- Joins a removable motor plate to the top of an upright sheet in a small exerciser.
- Datum: middle of the seat under the motor plate. x along the upright, z up.
- The upright stands in front, 46 mm wide. Its rear face is 6 mm from the datum line and its top edge 0.5 mm below the seat. It has clearance holes for M3 screws at x −13, 0, +13, z −5.
- The motor plate is 4 mm thick. On the datum line it takes a hand knob with an M4 × 10 stud at x −18, an M4 screw from below at +6.5, and a 4 mm dowel at +18.5.
- Load: 1.2 N m tipping the plate forward over the upright.
- The plate comes off for motor repairs.
- Quantity: 120 a year.

Threads in two directions need depth that sheet doesn't have, so I use solid 6061-T6 flat bar, sawn to 46 mm, then drilled, reamed and tapped in a jig. There is nothing else to machine.

The section is 12 × 10 mm. The 10 mm height takes all 6 mm of the knob's stud that pass the plate, one and a half diameters, and puts the M3 holes at mid-height. The 12 mm depth centres the vertical holes on the datum line.

Tipping presses the bar against the upright's top edge, 4.5 mm above the screws: 1.2 N m / 4.5 mm = 270 N, or 90 N for each M3 screw. The vertical holes pass beside the M3 ones, with 1.5 mm of metal at the closest pair. The dowel is pressed into a 3.98 mm hole and stays in the bar when the plate is lifted.

The part in CadQuery (millimetres):

```python
"""Shelf bar."""

import cadquery as cq

THICK = 4
M4_CLEAR = 4.5
DOWEL_SEAT = 3.98
UPRIGHT_X = 53
UPRIGHT_W = 46
SHELF_W, SHELF_H, SHELF_SCREW_Z, SHELF_SCREW_PITCH = 12, 10, -9, 13
KNOB_X = 35
TAIL_SCREW_X, GUIDE_X = 59.5, 71.5
SHELF_SCREWS = [UPRIGHT_X + k * SHELF_SCREW_PITCH for k in (-1, 0, 1)]

bar = (
    cq.Workplane("XY")
    .rect(UPRIGHT_W, SHELF_W)
    .extrude(-SHELF_H)
    .pushPoints([(KNOB_X - UPRIGHT_X, 0)])
    .hole(4)
    .pushPoints([(TAIL_SCREW_X - UPRIGHT_X, 0)])
    .hole(M4_CLEAR)
    .pushPoints([(GUIDE_X - UPRIGHT_X, 0)])
    .hole(DOWEL_SEAT)
    .copyWorkplane(cq.Workplane("XZ"))
    .pushPoints([(x - UPRIGHT_X, SHELF_SCREW_Z + THICK) for x in SHELF_SCREWS])
    .circle(3 / 2)
    .cutThruAll()
)

result = bar
```
